Air must enter a spray tank through its polypropylene filler cap while the pump draws 8 L/min, but rain must not, and a strap that tethers the cap has to stay on it for good. The vent is a round boss on the cap, 16 mm outside with an 11.6 mm bore, rising 4.5 mm from the cap's top; the strap's eye, 1.5 mm thick with a 17 mm hole and 29 mm outside, lies round it and must turn freely as the cap is screwed. Design the button that tops this boss, for 5,000 tanks a year that live in sun, spray and dust.

One small cap can do both jobs if it is wider than the strap's eye and open underneath. The button is 34 mm across, so the eye can't slip over it. Its rim ends 3 mm above the filler cap, which leaves the 1.5 mm strap free to turn.

A spigot fits the 11.6 mm bore, and a collar rests on top of the boss. Four slots of 2.4 mm cut through the collar and stand open 1.8 mm above the boss: 4 x 2.4 x 1.8 = 17 mm². At 8 L/min the air moves at about 8 m/s, a loss of some 40 Pa, which the pump won't notice. The rim hangs 1.5 mm lower than the top of the boss, so rain drips off before it reaches the slots.

It is moulded in PP like the filler cap, so the two can be welded together and nobody can lose it.

The part in build123d (millimetres):

```python
"""Vent button. It keeps the tether on the cap and the rain out of the vent; air passes through the four slots of its spigot, 17 mm2 in all."""

import math
from build123d import *

DRAFT = 0.6  # on walls and ribs of the mouldings
CUT = Mode.SUBTRACT
VENT_BORE = 11.6
VENT_TOP = 4.5


def tan(angle):
    return math.tan(math.radians(angle))


def box(x0, x1, y0, y1):
    return [(x0, y0), (x1, y0), (x1, y1), (x0, y1)]


def inset(outline, by):
    """The outline with each side moved inward."""
    sides = list(zip(outline, outline[1:] + outline[:1]))
    hand = math.copysign(1, sum(a[0] * b[1] - a[1] * b[0] for a, b in sides))
    inward = [Vector(a[1] - b[1], b[0] - a[0]).normalized() * hand for a, b in sides]
    moved = [Vector(p) + (m + n) * (by / (1 + m.dot(n))) for p, m, n in zip(outline, inward[-1:] + inward, inward)]
    return [(p.X, p.Y) for p in moved]


def prism(outline, z0, z1, draft=DRAFT, on=Plane.XY):
    """An outline extruded from z0 to z1, narrowing by its draft on the way."""
    ends = ((outline, z0), (inset(outline, abs(z1 - z0) * tan(draft)), z1))
    foot, top = ([on.from_local_coords((x, y, z)) for x, y in points] for points, z in ends)
    walls = [(foot[k - 1], foot[k], top[k], top[k - 1]) for k in range(len(outline))]
    return Solid(Shell([Face(Wire.make_polygon(points)) for points in (foot, top, *walls)]))


def turned(profile, axis=Axis.Z):
    """A body of revolution from (radius, height) corners."""
    place = (lambda r, h: (r, 0, h)) if axis == Axis.Z else (lambda r, h: (h, 0, r))
    return Solid.revolve(Face(Wire.make_polygon([place(r, h) for r, h in profile])), 360, axis)


with BuildPart() as button:
    add(turned([(0, 8.5), (13, 8.5), (16, 7), (17, 3), (15, 3), (14.4, 6.3), (0, 6.3)]))
    r = VENT_BORE / 2
    add(turned([(r - 1.2, 7), (r - 1.1, 2.5), (r - 0.4, 2.5), (r - 0.15, 3), (r - 0.12, VENT_TOP), (r + 1.4, VENT_TOP), (r + 1.45, 7)]))
    add([prism(box(-9, 9, -1.2, 1.2), 6.3, 2, -DRAFT).rotate(Axis.Z, a) for a in (0, 90)], mode=CUT)

result = button.part
```
